Four of these carry a quadcopter's motors, one at each corner, and one shape should serve left and right. With the motor axis as datum and x pointing outboard, the motor's foot takes four M2 screws on a 9 mm circle at 45° to x, its shaft end with a 4 mm clip hangs up to 1.7 mm below the foot, and its bell, 21 mm across, needs shielding from outboard knocks; motors with a 12 mm circle should also fit. Flat plates above and below grip the inner end round M2 screws at (-56.3, 0) and (-38.9, 30.6) mm, and reach 15 mm further inboard. Thrust is 6 N upward, crashes strike from any side, and 12,000 are wanted a year.

Thrust bends the arm and crashes hit it sideways, so it is a fork. A 7 mm strut splits near mid-length into a 5.4 mm strut and a 4.3 mm brace, one to each frame screw. A sideways blow then becomes push and pull in the two legs.

It is routed from 4 mm carbon fibre laminate, T300 3K twill in epoxy, flat on both faces, so turning it over gives the other hand. At the inner screw hole 4.5 mm of width is left. If the strut alone carried the thrust, the stress would be 6 x 56.3 / 12 = 28 MPa. The strut runs on 11.7 mm past that screw, which gives the plates more length to hold.

Two prongs reach 17.6 mm from the axis, 7 mm beyond the bell, and take the knocks. Three motor holes are slots that also reach a 12 mm circle; the fourth is round, so a motor of that size gets three screws. A 4.6 mm centre hole clears the shaft clip.

The part in build123d (millimetres):

```python
"""Arm. The motor's axis is at the origin, and the strut runs along -x."""

import math
from build123d import *

MOTOR_X, MOTOR_Y = 65.5, 47.5
MID_POST, END_POST = (21.25, 12.75), (16, 47.5)
ARM_T = 4
M2_CLEAR = 2.2
BOSS_R, ROOT_R = 3.2, 3.5
ARM_ANGLE = math.degrees(math.atan2(MOTOR_Y - MID_POST[1], MOTOR_X - MID_POST[0]))
ARM_L = math.dist((MOTOR_X, MOTOR_Y), MID_POST)
STRUT_W, STRUT_ROOT_W, BRACE_W, BRACE_ANGLE = 7, 5.4, 4.3, 33
TANG_L = 9  # the strut runs on between the plates
FORK_R, CROTCH_R, NECK_R = 6, 1.2, 1.5
PRONG_L, PRONG_R, LOBE_L, LOBE_R, NOTCH_L, NOTCH_R = 15.2, 2.4, 6, 3.1, 9.4, 2.5
MOTOR_PCD, SLOT_END, CLIP_HOLE_D = 9, 7.8, 4.6  # the slots take motor feet of the 9 and 12 mm standards
SLOTTED_FEET = (-45, 45, 135)


def polar(radius, angle):
    return radius * math.cos(math.radians(angle)), radius * math.sin(math.radians(angle))


def band(circles):
    """The face inside a taut band that runs anticlockwise round circles (x, y, r); r < 0 is a hollow, 0 a corner."""
    normals = []
    for (x0, y0, r0), (x1, y1, r1) in zip(circles, circles[1:] + circles[:1]):
        ratio = (r0 - r1) / math.hypot(x1 - x0, y1 - y0)
        normals.append(math.atan2(y1 - y0, x1 - x0) - math.acos(round(ratio) if abs(ratio) > 1 - 1e-9 else ratio))
    on = lambda c, a: Vector(c[0] + c[2] * math.cos(a), c[1] + c[2] * math.sin(a))
    edges = []
    for k, circle in enumerate(circles):
        arrive, leave = normals[k - 1], normals[k]
        if circle[2]:
            sweep = (leave - arrive) % math.copysign(math.tau, circle[2])
            edges.append(Edge.make_three_point_arc(on(circle, arrive), on(circle, arrive + sweep / 2), on(circle, leave)))
        start, end = on(circle, leave), on(circles[(k + 1) % len(circles)], leave)
        if (end - start).length > 1e-4:
            edges.append(Edge.make_line(start, end))
    return Face(Wire(edges))


def pad(grown=0):
    """Circles round the motor pad, x outward along the strut: from the strut's one side round both prongs to its other."""
    tips = [(*polar(MOTOR_PCD / 2, -135), PRONG_R), (*polar(PRONG_L, -45), PRONG_R), (*polar(PRONG_L, 45), PRONG_R),
            (*polar(LOBE_L, 135), LOBE_R)]
    notches = [(*polar(NOTCH_L, angle), -NOTCH_R) for angle in (-90, 0, 90)]

    def neck(lobe, radius):
        y = math.copysign(STRUT_W / 2 + radius, lobe[1])
        return lobe[0] - math.sqrt((lobe[2] + radius) ** 2 - (y - lobe[1]) ** 2), y, -radius

    row = [neck(tips[0], FORK_R), tips[0], notches[0], tips[1], notches[1], tips[2], notches[2], tips[3], neck(tips[3], NECK_R)]
    return [(x, y, r + grown) for x, y, r in row]


def foot_slots():
    with BuildSketch(mode=Mode.PRIVATE) as slots:
        for angle in SLOTTED_FEET:
            with PolarLocations((MOTOR_PCD / 2 - M2_CLEAR / 2 + SLOT_END) / 2, 1, angle):
                SlotOverall(SLOT_END - MOTOR_PCD / 2 + M2_CLEAR / 2, M2_CLEAR)
    return slots.sketch


eye = tuple((Vector(END_POST) - Vector(MOTOR_X, MOTOR_Y)).rotate(Axis.Z, -ARM_ANGLE))[:2]
way = -ARM_ANGLE - BRACE_ANGLE
strut_edge, brace_edge = STRUT_ROOT_W - STRUT_W / 2, BOSS_R - BRACE_W - CROTCH_R

def on_brace(across, along):
    return tuple(e + a + b for e, a, b in zip(eye, polar(across, way + 90), polar(along, way)))

def crossing(across, y):
    return on_brace(across, (y - on_brace(across, 0)[1]) / math.sin(math.radians(way)))

with BuildPart() as arm:
    with BuildSketch():
        add(band([
            *pad(), (*crossing(BOSS_R + FORK_R, STRUT_W / 2 + FORK_R), -FORK_R), (*eye, BOSS_R),
            (*on_brace(brace_edge, math.sqrt((BOSS_R + CROTCH_R) ** 2 - brace_edge ** 2)), -CROTCH_R),
            (*crossing(brace_edge, strut_edge + CROTCH_R), -CROTCH_R),
            (-ARM_L + 2 * ROOT_R, strut_edge + FORK_R, -FORK_R), (-ARM_L, 0, BOSS_R),
            (-ARM_L - TANG_L, strut_edge - STRUT_ROOT_W / 2, STRUT_ROOT_W / 2)]))
        add(foot_slots(), mode=Mode.SUBTRACT)
        Circle(CLIP_HOLE_D / 2, mode=Mode.SUBTRACT)
    extrude(amount=ARM_T)
    with Locations((-ARM_L, 0), eye, polar(MOTOR_PCD / 2, -135)):
        Hole(M2_CLEAR / 2)

result = arm.part
```
